- Fourteen of these, stacked, make a 42 mm high spacer in a sweet dispenser's tower.
- Datum: the tower's axis.
- Below and above lie plates 128 mm across, drawn together by three M4 rods at radius 60, at −58°, 62° and 182°.
- Inside hangs a motor, 25 mm across, on the axis.
- An outlet block, 22 mm wide and 39 mm high, stands on the lower plate and leaves the tower along +X. It must never be pinched between the plates, whatever the stack's true height.
- Load: the rods' clamping force and less than 1 kg from above. Dry, indoors; sweets don't touch it.
- Fourteen a year.

A 42 mm spacer with a doorway could be one thick printed block. Fourteen layers of 3 mm MDF need only the laser, and the rods line them up.

Each layer is 128 mm outside, flush with the plates, and 100 mm inside, which leaves a band 14 mm wide and plenty of air round the motor. The rod holes are 4.5 mm. They leave just 1.75 mm of board outside them, which is enough because the rods clamp along their length and don't pull sideways.

The doorway is 22.2 mm wide and cuts right through the band, so the ring is a C. Two rods stand on either side of the opening and the third nearly opposite, so the open ends can't wander.

Sheet thickness varies by about 0.2 mm. Over fourteen layers that is 2.8 mm, so the lowest stack is 39.2 mm and still clears the 39 mm outlet.

The part in CadQuery (millimetres):

```python
"""Gap ring. A collar ring that is open for the outlet."""

import math
import cadquery as cq

THIN = 3
PLAY = 0.2  # by which the doorway is wider than the outlet
M4_HOLE = 4.5
COLLAR_D = 128
COLLAR_BORE = 100
ROD_R = 60
ROD_ANGLES = (-58, 62, 182)
OUTLET_W = 22


def polar(r, angle):
    return r * math.cos(math.radians(angle)), r * math.sin(math.radians(angle))


def collar(thickness, bore=0):
    """One layer of the collar, with the holes for its three rods."""
    layer = cq.Workplane("XY").circle(COLLAR_D / 2)
    if bore:
        layer = layer.circle(bore / 2)
    rods = (
        cq.Workplane("XY")
        .pushPoints([polar(ROD_R, a) for a in ROD_ANGLES])
        .circle(M4_HOLE / 2)
        .extrude(thickness)
    )
    return layer.extrude(thickness).cut(rods)


doorway = cq.Workplane("XY").box(
    COLLAR_D, OUTLET_W + PLAY, THIN, centered=(False, True, False)
)

result = collar(THIN, COLLAR_BORE).cut(doorway)
```
